This cover closes the front of an indoor guide robot's base. Positions are from the floor point midway between the drive wheels.

- Fixing: a steel bracket takes screws from behind at y ±105, heights 128 and 156, on a face 228 ahead; and at y ±46, height 55, on a plate 268 ahead and 144 wide.
- A soft bumper buttons on with seven 5 mm barbed studs at height 55: y 0, ±85, ±150 and ±220.
- A camera behind a sloping face looks out through 66 × 28 mm, centred at height 152.
- A sensor slot starts at height 178. Separate covers close the wheel arches.
- Two castors with 75 mm wheels sweep a radius of 63 at axle height, 38, shrinking to about 30 at height 75, about points 172 ahead and 128 to each side. The chassis edge lies behind the cover at height 100.
- Load: the drives can press the nose against an obstacle with about 150 N.
- Outer limits: 300 ahead, 265 to each side, at least 25 above the floor.
- 1,500 a year; colour and gloss must match the other covers.

The cover must be a smooth curved skin and still pass 150 N into the steel behind it. At 1,500 a year a moulding in ABS pays for its tool, and ABS takes paint well. The wall is 3 mm, but thins to 0.8 mm over the last 4 mm below the sensor slot.

A skin alone would flex under the bumper, so eight upright ribs stand behind it. The four in the middle end 0.2 mm before the bracket's plate, and the outer four reach back to the chassis edge. They are 1.4 mm thick at the crest and drafted, which keeps the root well under the wall's thickness and limits sink marks. Low down, the outer ribs are cut back to clear the castors.

Six cored bosses take 4.2 mm tapping screws from behind, so no screw shows. The upper four, which no bumper hides, are 3.0 mm thick where they meet the skin, as thick as the wall itself, and on a full 3 mm skin they would leave sink marks in the painted front. So each stands in a round pocket 1 mm deep on the inside of the skin, which leaves 2 mm of skin under the boss and for 2 mm round it. The largest circle that fits into the joint's section falls from about 3.8 mm to 3.2, close to the wall's own 3. Flat pads round the seven 5.2 mm stud holes give the barbs a square face to grip. The camera's recess is moulded in, with its floor leaning back and its sides flaring outward so that it draws with the front.

CAD program (FreeCAD, mm):

```python
"""Front cover."""

import math
import FreeCAD as App
import Part
from FreeCAD import Vector

FAR = 1500
# outlines are (u, v, corner radius); SIDE looks at the left side
FRONT = App.Placement(Vector(), App.Rotation(Vector(0, 1, 0), Vector(0, 0, 1), Vector(1, 0, 0), "ZXY"))
SIDE = App.Placement(Vector(), App.Rotation(Vector(1, 0, 0), 90))
TOP = App.Placement()
SIDES = (-1, 1)
AHEAD = Vector(-1, 0, 0)
WALL = 3
SEAM = 0.5  # gap between two shells
DRAFT = math.tan(math.radians(0.7))
LEAN = math.tan(math.radians(1.8))  # draft of the skins at their parting
BOSS = (8, 3.3)  # outside and pilot for a 4.2 tapping screw
BOSS_POCKET = (13.5, 1)  # width, measured at the boss's seat, and depth: thins the skin under and round a boss that would sink in the painted front
RIB = 1.4
BASE_SEAM_X, BASE_HALF = 100, 254
PLAN_FRONT = [(-282, 0), (-275, 64), (-247, 130), (-207, 189), (-155, 231), (-110, 243), (-55, 248), (20, 251), (BASE_SEAM_X, BASE_HALF)]
BASE_FOOT = 32
SLOT_LOW = 178
LOWER = ((25, -4, -4), (79, -9, -3), (84, -3, -2), (173, 1, 0), (185, 11, 10))
BUMPER_Z = 55
BUMPER_STUDS = (0, 85, 150, 220)
STUD_D = 5
ARCH = [(-104, BASE_FOOT), (-102, 64, 10), (-40, 172), (-26, 200, 20), (0, 207, 30), (104, 210, 16), (126, 170), (180, 64, 10), (182, BASE_FOOT)]
CAMERA_FACE = App.Placement(Vector(-259, 0, 150), App.Rotation(Vector(0, 1, 0), Vector(0.2, 0, 1), Vector(1, 0, -0.2), "ZXY"))  # floor of the low camera's notch, leaning back
NOTCH_FLOOR = [(38, -27, 10), (63, 45)]
NOTCH_MOUTH = (-34, [(50, -36, 14), (104, 45)])
CHASSIS_Z = 100
NOSE_X = -228
BUMPER_X = -268
BUMPER_PLATE_HALF = 72
BUMPER_RIBS = {24: BUMPER_X - 0.2, 66: BUMPER_X - 0.2, 170: -203, 205: -173}  # y and crest of the front cover's ribs, which bear on that plate and on the chassis' edge
FRONT_COVER_SCREWS = [(s * 105, z) for s in SIDES for z in (128, 156)]
BUMPER_SCREWS = [(s * 46, BUMPER_Z) for s in SIDES]


def both(half):
    """A whole outline from its half on the + side."""
    return [*half, *[(-p[0], *p[1:]) for p in reversed(half) if p[0]]]


def rect(u0, u1, v0, v1, radius=0):
    return [(u0, v0, radius), (u1, v0, radius), (u1, v1, radius), (u0, v1, radius)]


def corners(points):
    """Each corner of an outline, the ways to its two neighbours, and its radius."""
    spots = [Vector(p[0], p[1], 0) for p in points]
    for k, (here, p) in enumerate(zip(spots, points)):
        yield here, (spots[k - 1] - here).normalize(), (spots[(k + 1) % len(spots)] - here).normalize(), p[2] if len(p) > 2 else 0


def grown(points, by):
    """The outline moved outward."""
    hand = math.copysign(1, sum(a[0] * b[1] - a[1] * b[0] for a, b in zip(points, [*points[1:], points[0]])))
    moved = []
    for here, back, on, radius in corners(points):
        first, second = Vector(-back.y, back.x, 0) * hand, Vector(on.y, -on.x, 0) * hand
        spot = here + (first + second) * (by / (1 + first.dot(second)))
        moved.append((spot.x, spot.y, radius and max(radius + by * math.copysign(1, on.cross(back).z * hand), 0.8)))
    return moved


def outline(plane, points, height=0.0):
    """The wire of an outline with rounded corners, at a height over the plane."""
    runs = []
    for here, back, on, radius in corners(points):
        run = [here]
        if radius:
            half = back.getAngle(on) / 2
            leg, crest = radius / math.tan(half), radius / math.sin(half) - radius
            run = [here + back * leg, here + (back + on).normalize() * crest, here + on * leg]
        runs.append([plane.multVec(Vector(p.x, p.y, height)) for p in run])
    edges = []
    for run, following in zip(runs, [*runs[1:], runs[0]]):
        if len(run) == 3:
            edges.append(Part.Arc(*run).toShape())
        edges.append(Part.makeLine(run[-1], following[0]))
    return Part.Wire(edges)


def prism(plane, points, start=-FAR, end=FAR):
    way = plane.Rotation.multVec(Vector(0, 0, 1))
    return Part.Face(outline(plane, points, start)).extrude(way * (end - start))


def taper(plane, *levels):
    """A drafted solid through (height, outline) levels."""
    return Part.makeLoft([outline(plane, points, h) for h, points in levels], True, True)


def spline(points, ends, knots):
    """The smooth cubic through points at these knots, with the given end tangents."""
    poles = [
        points[0] + ends[0] * ((knots[1] - knots[0]) / 3),
        *points[1:-1],
        points[-1] - ends[1] * ((knots[-1] - knots[-2]) / 3),
    ]
    padded = [knots[0], *knots, knots[-1]]
    for _ in range(60):  # the poles settle quickly
        for i in range(1, len(points) - 1):
            a, b, c, d, e = padded[i - 1:i + 4]
            low = (d - c) ** 2 / ((d - a) * (d - b))
            high = (c - b) ** 2 / ((e - b) * (d - b))
            poles[i] = (points[i] - poles[i - 1] * low - poles[i + 1] * high) * (1 / (1 - low - high))
    curve = Part.BSplineCurve()
    mults = [4, *[1] * (len(knots) - 2), 4]
    curve.buildFromPolesMultsKnots([points[0], *poles, points[-1]], mults, knots, False, 3)
    return curve.toShape()


def arc_of(half, lean, steps):
    """A spline from one side round the front to the other. half runs from the front to the side, where it leans in by the draft."""
    points = [*[Vector(p.x, -p.y, p.z) for p in half[:0:-1]], *half]
    run = [float(sum(steps[:k])) for k in range(len(half))]
    pace = (half[-1] - half[-2]).Length / steps[-1]
    ends = [Vector(way, lean, 0).normalize() * pace for way in (-1, 1)]
    return spline(points, ends, [*[-t for t in run[:0:-1]], *run])


def base_hoop(z, at_ends, at_sides):
    """The front of the plan, closed straight across at the seam."""
    spots = [Vector(x, y, z) for x, y in PLAN_FRONT]
    ways = [(b - a).normalize() for a, b in zip(spots, spots[2:])]
    normals = [Vector(-1, 0, 0), *[Vector(-w.y, w.x, 0) for w in ways], Vector(0, 1, 0)]
    half = [p - n * (at_sides + (at_ends - at_sides) * abs(n.x)) for p, n in zip(spots, normals)]
    front = arc_of(half, LEAN, [(b - a).Length for a, b in zip(spots, spots[1:])])
    side = half[-1]
    return Part.Wire([front, Part.makeLine(side, Vector(side.x, -side.y, side.z))])


def base(profile, depth=0.0):
    """The base's skin of that profile, so far under its surface."""
    slopes = [Vector(b[0] - a[0], a[1] - b[1], 0).normalize() for a, b in zip(profile, profile[1:])]
    hoops = []
    for (z, at_ends, at_sides), below, above in zip(profile, [slopes[0], *slopes], [*slopes, slopes[-1]]):
        shift = (below + above) * (depth / (1 + below.dot(above)))
        hoops.append(base_hoop(z + shift.y, at_ends + shift.x, at_sides + shift.x))
    return Part.makeLoft(hoops, True, True)


def base_core(at_ends, at_sides, start):
    """What lies inside the plan, from a height upward."""
    return Part.Face(base_hoop(start, at_ends, at_sides)).extrude(Vector(0, 0, 200))


def end_of(skin, y, z):
    """x of a skin's front at y, z."""
    line = Part.makeLine(Vector(-400, y, z), Vector(0, y, z))
    return min(v.X for v in line.common(skin).Vertexes)


def seats(x, points):
    """The points (y, z) at that x."""
    return [Vector(x, y, z) for y, z in points]


def cones(spots, d, start=0.0, length=80, draft=DRAFT):
    """Drafted pins running ahead from their seats."""
    return [Part.makeCone(d / 2, d / 2 + draft * length, length, p + AHEAD * start, AHEAD) for p in spots]


def bosses(spots, skin, size=BOSS, length=50):
    """Cored screw bosses from their seats out to the skin."""
    posts = cones(spots, size[0], 0, length)
    pilots = cones(spots, size[1], 0, length, -DRAFT * 0.75)
    return [post.cut(pilot).common(skin) for post, pilot in zip(posts, pilots)]


def blade(crest, root, middle):
    """The drafted section of a rib."""
    foot = RIB / 2 + abs(root - crest) * DRAFT
    return [(crest, middle - RIB / 2), (crest, middle + RIB / 2), (root, middle + foot), (root, middle - foot)]


def camera_notch(wall=0.0):
    return taper(CAMERA_FACE, (wall, grown(both(NOTCH_FLOOR), wall * 0.8)), (NOTCH_MOUTH[0], grown(both(NOTCH_MOUTH[1]), wall * 1.2)))


def behind_front_cover():
    return prism(SIDE, grown([(ARCH[0][0], -50), *ARCH[:4], (ARCH[3][0], 400), (400, 400), (400, -50)], SEAM))


def bumper_ribs(skin):
    ribs = []
    for y, crest in BUMPER_RIBS.items():
        low, root = BASE_FOOT + 4, crest - 40
        if y < BUMPER_PLATE_HALF:
            edge = [(crest, low), (crest, CHASSIS_Z - 10)]
        else:
            edge = [(crest - 22, low), (crest, CHASSIS_Z - 6), (crest, CHASSIS_Z + 10), (crest - 26, 160)]
        side = prism(SIDE, [(root, low), *edge, (root, edge[-1][1])])
        ribs += [prism(TOP, blade(crest, root, s * y)).common(side).common(skin) for s in SIDES]
    return ribs


def stud_seats(skin):
    """The flats inside the cover on which the bumper's barbs bear."""
    return [Vector(round(end_of(skin, abs(y) + STUD_D, BUMPER_Z)) + 1, y, BUMPER_Z) for y in sorted({s * y for y in BUMPER_STUDS for s in SIDES})]


inside = base(LOWER, WALL)
mid_skin = base(LOWER, WALL / 2)
pocket_floor = base(LOWER, WALL - BOSS_POCKET[1])
nose_seats = seats(NOSE_X, FRONT_COVER_SCREWS)
studs = stud_seats(inside)

cover = base(LOWER).cut([camera_notch(), behind_front_cover()])
cover = cover.cut(inside.fuse(base_core(6, 5, 165)).cut(camera_notch(WALL)))
cover = cover.common(Part.makeBox(FAR, 600, SLOT_LOW - BASE_FOOT, Vector(-FAR, -300, BASE_FOOT)))
cover = cover.cut(prism(FRONT, rect(-33, 33, 138, 166, 5), -FAR, 0))
cover = cover.cut([pocket.common(pocket_floor) for pocket in cones(nose_seats, BOSS_POCKET[0], draft=-DRAFT)])
cover = cover.fuse(bosses(nose_seats + seats(BUMPER_X, BUMPER_SCREWS), mid_skin))
cover = cover.fuse(bumper_ribs(mid_skin))
cover = cover.fuse([pad.common(mid_skin) for pad in cones(studs, STUD_D + 4, length=16)])
cover = cover.cut(cones(studs, STUD_D + 0.2, -1, 20))

result = cover.removeSplitter()
Part.show(result)
```
